A servo motor's rotor core is 120 mm long and built from identical sheets, 1.2 million a year for 5,000 motors. It carries the magnets' flux, passes 38 N m to the shaft, and should have little inertia because the motor reverses all day. Twelve stator slots sweep past it 50 times a second and ripple the flux at its surface.

The shaft's seat is 25 mm, with two opposite keyways 4 mm wide and 1.5 mm deep. Ten magnets lie around the core in each row. Each is an arc of 31° with an inner radius of 21.2 mm, and is 3 mm thick. Over the core's whole length each pole sends about 1.2 mWb into it. The magnets are glued on, and the core has to space them evenly.

The ripple would drive eddy currents in a solid core, so the sheets are 0.5 mm electrical steel, stamped in a progressive die and bonded into a stack.

The outside is 42.4 mm, to suit the magnets. Ten noses, 1.7 mm wide and 0.8 mm high, stand in the 1.85 mm gaps between them, so each magnet finds its place without a jig.

The bore is 25.04 mm, an easy slide on the shaft. Two tabs of 3.96 mm enter the keyways. Between a tab's rounded corner and the keyway's edge 0.82 mm of each flank bears, so at 38 N m the flanks carry about 16 MPa over the full stack, which is little for steel.

Half a pole's flux, 0.6 mWb, runs round through 8.7 × 120 mm of iron at 0.6 T, so there is iron to spare. Ten holes of 4.5 mm at 16.5 mm radius take out 0.15 kg and 0.4 kg cm² a rotor. They lie under the magnets' middles, where the flux parts to both sides and little runs across them.

The part in CadQuery (millimetres):

```python
"""Rotor lamination."""

import cadquery as cq

SHEET = 0.5
PUNCH_R = 0.3
POLES = 10
CORE_D = 42.4
CORE_BORE, TAB_W, TAB_H, NOSE_W, NOSE_H = 25.04, 3.96, 1.3, 1.7, 0.8
CORE_HOLE_R, CORE_HOLE_D = 16.5, 4.5                # holes that cut the inertia

lamination = (
    cq.Workplane("XY")
    .circle(CORE_D / 2)
    .circle(CORE_BORE / 2)
    .polarArray(CORE_HOLE_R, 0, 360, POLES)
    .circle(CORE_HOLE_D / 2)
    .extrude(SHEET)
)

# Noses that space the magnets
noses = (
    cq.Workplane("XY")
    .polarArray(CORE_D / 2, 180 / POLES, 360, POLES)
    .rect(2 * NOSE_H, NOSE_W)
    .extrude(SHEET)
    .edges("|Z")
    .fillet(PUNCH_R)
)

# Tabs that key the core to the shaft
tabs = (
    cq.Workplane("XY")
    .polarArray(CORE_BORE / 2, 0, 360, 2)
    .rect(2 * TAB_H, TAB_W)
    .extrude(SHEET)
    .edges("|Z")
    .fillet(PUNCH_R)
)

result = lamination.union(noses).union(tabs)
```
